Two plastic shells close over the camera on the robot's wrist, and the joint between them has to keep out sanding dust and splashes. What's needed is the seal in that joint.

The lower shell has a flat ledge all round, about 1.3 mm wide, with a wall outside it. Seen from above, with the wrist's axis as origin, that wall runs out to x = 105.8 mm, along the sides at y = ±30.8 mm, with outer corners of radius 22.8 mm. At the back it curves inward round the wrist at a radius of 45.1 mm, and its two tips there end in short flats at x = 34.2 mm. In the middle of this curve ledge and wall are missing for about 37 mm, and a silicone frame fills the gap, standing 0.2 mm above the ledge. The frame's top bar is 2.2 mm high and 3 mm wide. It spans 31 mm, with 5 mm of air between it and the camera's metal bracket below.

The upper shell has a lip, 1 mm wide, that comes down over the ledge. Its screws pull it against hard stops, which leave 0.6 mm between lip and ledge. Inside the wall there are 6 mm of free room. The shell is opened now and then. 1,000 a year.

The gap is fixed at 0.6 mm by the stops, so the seal must be soft enough to close it without bending the shells. Foam 1 mm thick is squeezed by 0.4 mm, or 40%, under a lip only 1 mm wide.

The outline follows the ledge's outer wall with less than 0.1 mm of play, so the wall places the gasket while it is being glued down.

A strip as narrow as the 1.3 mm ledge would stretch and tear in the hand. The gasket is therefore 3.2 mm wide and hangs inward over the ledge's edge, where there is room. It is one closed loop, so there is no butt joint to leak, and at the back it runs on across the silicone frame.

On that frame the foam needs firmer support. In silicone of about 2.5 MPa, the frame's top bar, with air below it, bends down by 0.6 mm under only 0.002 N/mm, while even a soft foam that takes 10 kPa at 40% pushes with 0.01 N/mm under the lip. The foam is then hardly squeezed, and dust and splashes can get in. The frame's designer is therefore asked for two changes: the bar must reach 5 mm further down, to rest on the bracket, and its top must come down by 0.2 mm, level with the ledge. The bar is then 7 mm high and gives by less than 0.03 mm under 10 kPa, so the foam is squeezed by nearly the same 0.4 mm as on the ledge. The gasket is drawn for that frame, flat and 1 mm thick all round, but the joint isn't tight until the frame has both changes.

It is flat and of one thickness, so a steel-rule die stamps it out of foam sheet. The tool is cheap enough for 1,000 a year.

The model, in build123d:

```python
"""Camera gasket. Foam on the ledge of the lower shell (the hood), under the lip of the upper shell (the nose)."""

from dataclasses import dataclass
from build123d import *

WRIST_OFFSET = 106
SEAM_GAP = 2.4
BAND_GROOVE = 1.5
SHIELD_THICK = 5
STAR = dict(arms=3, neck=2.2, head=2.5, neck_blend=3, thick=2, rise=4, clear=0.5)  # head: the flared end of an arm
CLUTCH = dict(lining=0.5, plate=1, cone=0.4, shim=0.3, play=0.1, friction=0.35)  # cone: what is left of the disc springs' rise
HUB = dict(shaft_end=11.5, web=0.8, race=12.5, flange=16, rings=19, ring=1.6, lip=0.7, nut=18, tube_end=23.5)
BOARD = 1.6
ENCODER_PILLAR, DRIVE_PILLAR = 22, 28
BEARINGS = {"6805": (25, 37, 7), "6804": (20, 32, 7), "6803": (17, 26, 5), "6801": (12, 21, 5), "6901": (12, 24, 6), "6001": (12, 28, 8), "3002": (15, 32, 13)}


@dataclass(eq=False)
class Module:
    """One size of joint. Sizes ending in _r are radii."""
    name: str
    barrel_r: float
    neck_r: float
    face: float  # from the port's axis down to the face of the next link
    offset: float  # from the port's axis to that of the link that carries the output
    top: float
    rim: tuple  # heights of the housing's slanted rim: away from the port, at the port
    brim: tuple  # the same for the cap
    dish_r: float
    spigot_r: float
    spigot: float
    screw: int
    screw_lengths: tuple  # port, output, gear
    port_pin: int
    web: float
    gear: str
    gear_r: float
    gear_bolt_r: float
    spline_r: float
    spline_bolt_r: float
    pitch_r: float
    gear_widths: tuple  # circular spline, crossed roller bearing, flexspline flange, wave generator
    shell_r: float
    shell_flange: float
    ledge_thick: float
    stator_r: float
    rotor_r: float
    stack: float
    coil: float
    bearing: str
    tube_bearing: str
    seal_r: float
    inner_seal: tuple  # outside radius, width
    lead_hole: float
    lead_angle: float
    clutch_r: float
    plate_r: float  # reaches past the disc springs' rim
    star_r: float
    star_root: tuple  # an arm's width, and its fillet
    block_screw_x: float
    shelf_x: float
    motor_ring: tuple  # inner radius, outer radius, the sensor's radius, pole pairs, sensor
    output_ring: tuple
    disc: tuple  # a disc spring: outside, bore, thickness, free height
    discs: int  # nested
    cap_pillar: int
    bus_angle: float
    leads: tuple  # free lengths: motor, brake, encoders
    watts: int
    motor: tuple  # N m and amps that it bears without end
    torques: tuple  # at the joint: rated (motor x ratio x 0.8, and the reducer's limit too), and the peak that the drive allows
    speed: int
    grams: dict

    def __post_init__(self):
        self.port = self.offset - self.face
        self.groove_r = self.neck_r - BAND_GROOVE
        self.mouth = SEAM_GAP - self.face
        self.recess = (self.screw + 1 - self.spigot) / 2 - self.face
        self.spline_z = self.recess + self.web
        self.roller_z = self.spline_z + self.gear_widths[0]
        self.hat_z = self.roller_z + self.gear_widths[1]
        self.shell_z = self.hat_z + self.gear_widths[2]
        self.ledge_z = self.shell_z + self.shell_flange
        self.journal_r, self.race_r, self.race = BEARINGS[self.bearing][0] / 2, BEARINGS[self.bearing][1] / 2, BEARINGS[self.bearing][2]
        self.floor_z = self.shell_z + 1 + self.race
        self.stack_z = self.floor_z + 1 + self.coil
        self.coil_top = self.stack_z + self.stack + self.coil
        self.shield_z = self.coil_top + 3
        self.deck = self.shield_z + SHIELD_THICK
        self.rear_race_z = self.deck - 2 - self.race
        self.star_z = self.deck + STAR["rise"]
        self.plate_z = self.star_z - CLUTCH["lining"] - CLUTCH["plate"]
        self.disc_z = self.plate_z - self.discs * self.disc[2] - CLUTCH["cone"]
        self.shim_z = self.disc_z - CLUTCH["shim"]
        self.hub_z = self.star_z + STAR["thick"] + CLUTCH["lining"] + CLUTCH["plate"]
        self.tube_race_z = self.deck + HUB["race"]
        self.rings_z = self.deck + HUB["rings"]
        self.encoder_z = self.deck + ENCODER_PILLAR
        self.drive_z = self.deck + DRIVE_PILLAR
        self.well_z = self.drive_z + BOARD + self.cap_pillar
        self.cam_z = self.spline_z + 3
        self.pilot_z = self.spline_z + 2.4
        self.inner_seal_z = self.pilot_z - self.inner_seal[1]
        self.seat_r = self.journal_r - 1.5
        self.nose_r = self.seat_r - 1
        self.tube_r, self.tube_race_r = BEARINGS[self.tube_bearing][0] / 2, BEARINGS[self.tube_bearing][1] / 2
        self.hub_r = self.tube_race_r + 3
        self.pilot_r = self.pitch_r + 1.5
        self.pillar_r = self.shell_r - 3
        self.board_r = self.pillar_r + 5
        self.lead_r = (self.rotor_r + self.stator_r + 1) / 2
        self.o_ring_r = self.gear_bolt_r - 5.25
        self.lip_r = self.motor_ring[1] + HUB["lip"]
        self.block_x = self.star_r + STAR["clear"]
        self.bushing_r = self.tube_r - 0.5


SMALL = Module("Small", barrel_r=45, neck_r=43.5, face=50, offset=WRIST_OFFSET, top=69, rim=(16, 47), brim=(29, 50), dish_r=24.5,
               spigot_r=39, spigot=8, screw=3, screw_lengths=(10, 16, 30), port_pin=8, web=4,
               gear="SHF-17", gear_r=40, gear_bolt_r=37, spline_r=30, spline_bolt_r=27, pitch_r=21.5, gear_widths=(6.5, 17, 2.5, 7),
               shell_r=33, shell_flange=5, ledge_thick=6.5, stator_r=27, rotor_r=17, stack=14, coil=4,
               bearing="6804", tube_bearing="6801", seal_r=14, inner_seal=(10.5, 3), lead_hole=6, lead_angle=233,
               clutch_r=11.5, plate_r=14.5, star_r=18.5, star_root=(3.6, 3), block_screw_x=27, shelf_x=11, disc=(27.7, 17.3, 0.4, 1), discs=2,
               motor_ring=(15, 22.3, 18.4, 32, "iC-MU200"), output_ring=(7.5, 14.4, 11.2, 32, "iC-MU"),
               cap_pillar=15, bus_angle=12, leads=(78, 52, 45), watts=150, motor=(0.49, 3.4), torques=(39, 54), speed=225,
               grams=dict(flexspline=65, spline=70, cam=50, inner=130, outer=190, stator=160, rotor=55, disc=1.2))
END_R = SMALL.neck_r
CAMERA_GASKET = dict(free=1, fitted=0.6, wide=3.2)
CAMERA_LIP = dict(long=3, inset=1.3, play=0.15, draft=1.5)  # the nose's lip laps into a rebate in the hood's rim
CAMERA_OUT, CAMERA_WIDE, CAMERA_CORNER, CAMERA_BACK = 107, 64, 24, 33


def camera_outline(inset, z=0):
    """The cover's outline at the seam, so far in from its outside."""
    with BuildSketch(Plane.XY.offset(z)) as outline:
        with Locations((CAMERA_OUT / 2, 0)):
            RectangleRounded(CAMERA_OUT - 2 * inset, CAMERA_WIDE - 2 * inset, CAMERA_CORNER - inset)
        Circle(END_R + 0.4 + inset, mode=Mode.SUBTRACT)
        Rectangle(2 * (CAMERA_BACK + inset), 2 * CAMERA_WIDE, mode=Mode.SUBTRACT)
    return outline.sketch


with BuildPart() as gasket:
    extrude(camera_outline(CAMERA_LIP["inset"]), CAMERA_GASKET["free"])
    extrude(camera_outline(CAMERA_LIP["inset"] + CAMERA_GASKET["wide"]), CAMERA_GASKET["free"], mode=Mode.SUBTRACT)

result = gasket.part
```
